Handle covers are wanted for the crossbar of a hand-held pipe cutter, two to a tool and 4,000 a year.

- The bar is a plated steel tube, 26.9 mm outside, 200 mm long, with sawn ends.
- A 22 mm screw is welded to the middle of the bar, so on each side of it 89 mm of tube is free, less the weld.
- A gloved hand turns the bar with 150 N and pushes sideways with up to 400 N.
- The cover must not creep or come off, with no screws or glue to fail in the wet.
- It should hide the tube's sharp end.
- It meets oil, mud, frost and sunlight.

A rubber sleeve that is smaller than the tube holds by its own stretch. The bore is 25 mm on a 26.9 mm tube, so the rubber is stretched by 7.6 percent and needs neither screws nor glue.

CR rubber stands both oil and weather, and it moulds in one shot over a core.

The sleeve is 82 mm long and 33 mm across, with an even 4 mm wall that cures uniformly and fills a gloved palm. The outer end is closed by 3 mm of rubber, which covers the sawn edge and stops the sleeve at the right depth. From there 79 mm of tube is covered, which leaves 10 mm beside the screw for the weld.

The closed end has a 3 mm radius. The mould's parting shows as a ridge 0.3 mm high along two sides.

CAD program (FreeCAD, mm):

```python
"""Grip."""

import FreeCAD as App
import Part
from FreeCAD import Vector

GRIP_D, GRIP_L, GRIP_END, GRIP_R, GRIP_SEAM = 33, 82, 3, 3, 0.3
GRIP_BORE = 25  # stretched over the bar

seam = Part.makeBox(
    2 * GRIP_SEAM,
    GRIP_D + 2 * GRIP_SEAM,
    GRIP_L - GRIP_R - 0.5,
    Vector(-GRIP_SEAM, -GRIP_D / 2 - GRIP_SEAM, 0),
)

grip = Part.makeCylinder(GRIP_D / 2, GRIP_L)
top = [e for e in grip.Edges if e.CenterOfMass.z > GRIP_L - 0.01]
grip = grip.makeFillet(GRIP_R, top)
grip = grip.fuse(seam)
grip = grip.cut(Part.makeCylinder(GRIP_BORE / 2, GRIP_L - GRIP_END))
grip = grip.removeSplitter()

result = grip
Part.show(result)
```
